- A trim plate round the lens of a drone's small camera: it hides the joint in the housing and guards the glass.
- Datum: the lens axis, at the housing's front face.
- Housing: 23 mm wide and 20 mm high, its upper and lower edges rounded to 3 mm. The lens opening runs out sideways to a joint 8 mm from the axis.
- Lens: 8 mm across, rim 0.1 mm ahead of the housing and open to 6 mm across inside. It sees 100°, and nothing may enter the picture.
- The arms beside the camera leave 24 mm between them.
- The plate may stand up to 2.5 mm ahead of the housing.
- Loads: light knocks, and turning with the camera at 100°/s.
- Outdoor use, 50,000 a year.

To hide the sideways opening and its joint, the plate must be wider than the lens needs: I make it 21 x 14.5 mm, with 3 mm corners. That lies on the flat part of the housing, but for 0.5 mm at its lower edge, and keeps 1.5 mm from the arm on each side.

It is 1.4 mm thick, so its front stands 1.3 mm ahead of the lens's rim. If the camera is laid on its face, the plate touches first.

A plain hole that deep could cut into a wide picture. The hole is therefore 8.3 mm across for only the first 0.6 mm. From there it opens at 50° from the axis, half of the lens's 100°, and is about 10.2 mm across at the front. The widest ray leaves the lens's rim 3 mm from the axis and is 3.6 mm out where the straight part ends, so it clears the hole by 0.55 mm.

The outer edges slope by 15°, which looks thinner and frees the part from its mould. The back is flat for the adhesive and serves as the parting face. The edges and the hole's cone all come free one way, and the hole's first 0.6 mm, which is parallel, is short enough to leave its pin without draft. So it is a simple two-plate moulding in PC-ABS.

The model, in build123d:

```python
"""Camera face. The bezel round the lens, glued to the camera's front.

The origin is on the lens axis, 10.5 mm behind the housing's front face; -y is ahead, z up.
"""

import math
from build123d import *

CAMERA = (21, 20, 3)
LENS_D = 8


def outline(points, inset=0.0):
    """A face through corners (x, y) or (x, y, radius), set in all round."""
    spots = [Vector(p[0], p[1]) for p in points]
    turn = math.copysign(1, sum(a.cross(b).Z for a, b in zip(spots, spots[1:] + spots[:1])))
    corners = []
    for k, spot in enumerate(spots):
        u, v = (spot - spots[k - 1]).normalized(), (spots[(k + 1) % len(spots)] - spot).normalized()
        m, n = Vector(-u.Y, u.X) * turn, Vector(-v.Y, v.X) * turn
        radius = max(points[k][2] - math.copysign(1, u.cross(v).Z * turn) * inset, 0.5) if len(points[k]) > 2 else 0
        corners.append((spot + (m + n) * (inset / (1 + m.dot(n))), radius))
    with BuildSketch() as sketch:
        Polygon(*[(c.X, c.Y) for c, _ in corners[::int(turn)]], align=None)
        for corner, radius in corners:
            if radius:
                fillet(sketch.vertices().sort_by_distance(corner)[0], radius)
    return sketch.face()


def rect(x0, x1, y0, y1, r=0):
    return [(x, y, r) if r else (x, y) for x, y in ((x0, y0), (x1, y0), (x1, y1), (x0, y1))]


def prism(face, z0, z1, taper=0.0, at=None):
    """A face extruded from z0 to z1; it narrows that way by the draft angle, and has its true size at z0, or at the height given."""
    solid = Solid.extrude(face.moved(Pos(0, 0, z0)), (0, 0, z1 - z0))
    if taper:
        sides = [f for f in solid.faces() if abs(f.normal_at().Z) < 0.5]
        solid = solid.draft(sides, Plane.XY.offset(z0 if at is None else at), math.copysign(1, z1 - z0) * taper)
    return solid


def post(x, y, z0, z1, d, taper=0.0):
    """A round post or hole, d across at z0, narrowing toward z1."""
    foot, height = Plane((x, y, z0), x_dir=(0.6, 0.8, 0), z_dir=(0, 0, z1 - z0)), abs(z1 - z0)
    if taper:
        return Solid.make_cone(d / 2, d / 2 - height * math.tan(math.radians(taper)), height, foot)
    return Solid.make_cylinder(d / 2, height, foot)


def along(face, y0, y1, taper=0.0):
    """An (x, z) outline extruded along y."""
    return prism(face, -y0, -y1, taper).moved(Plane.XZ.location)


def post_y(x, z, y0, y1, d, taper=0.0):
    return post(x, z, -y0, -y1, d, taper).moved(Plane.XZ.location)


def cut(*tools):
    add(tools, mode=Mode.SUBTRACT)


y = -CAMERA[0] / 2
with BuildPart() as face:
    add(along(outline(rect(-10.5, 10.5, -7.5, 7, 3)), y, y - 1.4, 15))
    cut(post_y(0, 0, y + 1, y - 0.6, LENS_D + 0.3), post_y(0, 0, y - 0.6, y - 2, LENS_D + 0.3, -50))

result = face.part
```
